A toothed belt in a robot's arm has both its ends tied to a fixed holder plate. This part bridges the space from the holder to the belt's back.

Datum: the point where the belt's ends meet; x upward along the belt.

- Belt: 20 mm wide, its back 44.3 mm from the holder's face.
- On the toothed side lies a grip plate, 224 × 44 mm, with M4 threads at x ±8, ±32, ±80 and ±104, 16.5 mm to either side of the belt's middle.
- The belt runs in a channel 50 mm wide. From 9.8 mm off the belt's back, guide blocks leave only 36 mm.
- Behind the holder a beam is welded on up to x 20; above that, screws can come through.
- Each belt end pulls up to 1.5 kN; the difference is 0.9 kN.
- 120 a year.

Wide at the belt and narrow between the guide blocks: that makes a T. I mill it from 6061 bar, 224 mm long, so that both belt ends get an equal length of grip.

The head is 44 mm wide, as wide as the grip plate, and 8 mm thick. It stays 1.8 mm below the guide blocks and 3 mm from each side of the channel. Sixteen M4 screws clamp the belt through it, with their heads sunk 4.5 mm so that they pass under the blocks too.

The stem is 18 mm wide, half of the 36 mm between the blocks, and brings the height to 44.3 mm. Three M6 threads in its end take screws from behind the holder. They sit at x 36, 66 and 96, because the beam blocks everything up to 20.

The 0.9 kN difference acts 44 mm from the holder, about 40 N·m. Over the 60 mm between the outer screws that is under 0.7 kN, light work for M6. It is anodised.

The model, in build123d:

```python
"""Belt anchor."""

import math
from collections import namedtuple
from functools import cache
from build123d import *

ON, UNDER = (Align.CENTER, Align.CENTER, Align.MIN), (Align.CENTER, Align.CENTER, Align.MAX)
SIDES = (-1, 1)
PITCH = {3: 0.5, 4: 0.7, 5: 0.8, 6: 1, 8: 1.25, 12: 1.75}
CLEAR = {3: 3.4, 4: 4.5, 5: 5.5, 6: 6.6, 8: 9, 10: 11}
HEAD = {3: 5.5, 4: 7, 5: 8.5, 6: 10, 8: 13}
BLOCK = {25: (40, 5.5, 48, 84, 58, 35, 35, 8), 20: (30, 4.6, 44, 77.5, 50.5, 36, 32, 6)}
GUIDE_H = BLOCK[25][0]
Teeth = namedtuple("Teeth", "pitch back land high root tip groove_w groove_deep")
HTD8 = Teeth(8, 1.5, 0.7, 3.2, 5.2, 2.8, 5.5, 3.5)
PULLEY_TURN = 240  # belt to one turn of any pulley
PULLEY_R = PULLEY_TURN / (2 * math.pi)
STAGE_D = 60
RETURN_X = -14
GRIP_W = 44
GRIP_TEETH = 14
GRIP_ROWS = (-48, -24, 24, 48)
GRIP_HOLES = 33
GRIP_L = GRIP_TEETH * HTD8.pitch
ANCHOR_W, ANCHOR_HEAD, ANCHOR_HOLES = 18, 8, (36, 66, 96)
ANCHOR_H = STAGE_D / 2 + GUIDE_H - RETURN_X - PULLEY_R - HTD8.back


def each(frames, places):
    return [frame * place for frame in frames for place in places]


def lifted(places, h):
    return [place * Pos(0, 0, h) for place in places]


def drill(places, d, depth):
    with Locations(*places):
        Cylinder(d / 2, depth, align=UNDER, mode=Mode.SUBTRACT)


def tap(places, d, depth):
    """A blind thread, drilled three pitches deeper."""
    drill(places, d, depth)
    drill(places, d - PITCH[d], depth + 3 * PITCH[d])


def counterbore(places, d, depth, sink=None):
    drill(places, CLEAR[d], depth)
    drill(places, HEAD[d] + 1, sink or d + 0.5)


GRIP_SCREWS = [Pos(x, s * GRIP_HOLES / 2, 0) for x in GRIP_ROWS for s in SIDES]
ANCHOR_HALVES = [Pos(s * GRIP_L / 2, 0, 0) for s in SIDES]


@cache
def make_belt_anchor():
    with BuildPart() as anchor:
        Box(2 * GRIP_L, GRIP_W, ANCHOR_HEAD, align=ON)
        Box(2 * GRIP_L, ANCHOR_W, ANCHOR_H, align=ON)
        counterbore(lifted(each(ANCHOR_HALVES, GRIP_SCREWS), ANCHOR_HEAD), 4, ANCHOR_HEAD)
        tap([Pos(x, 0, ANCHOR_H) for x in ANCHOR_HOLES], 6, 13)
    return anchor.part


result = make_belt_anchor()
```
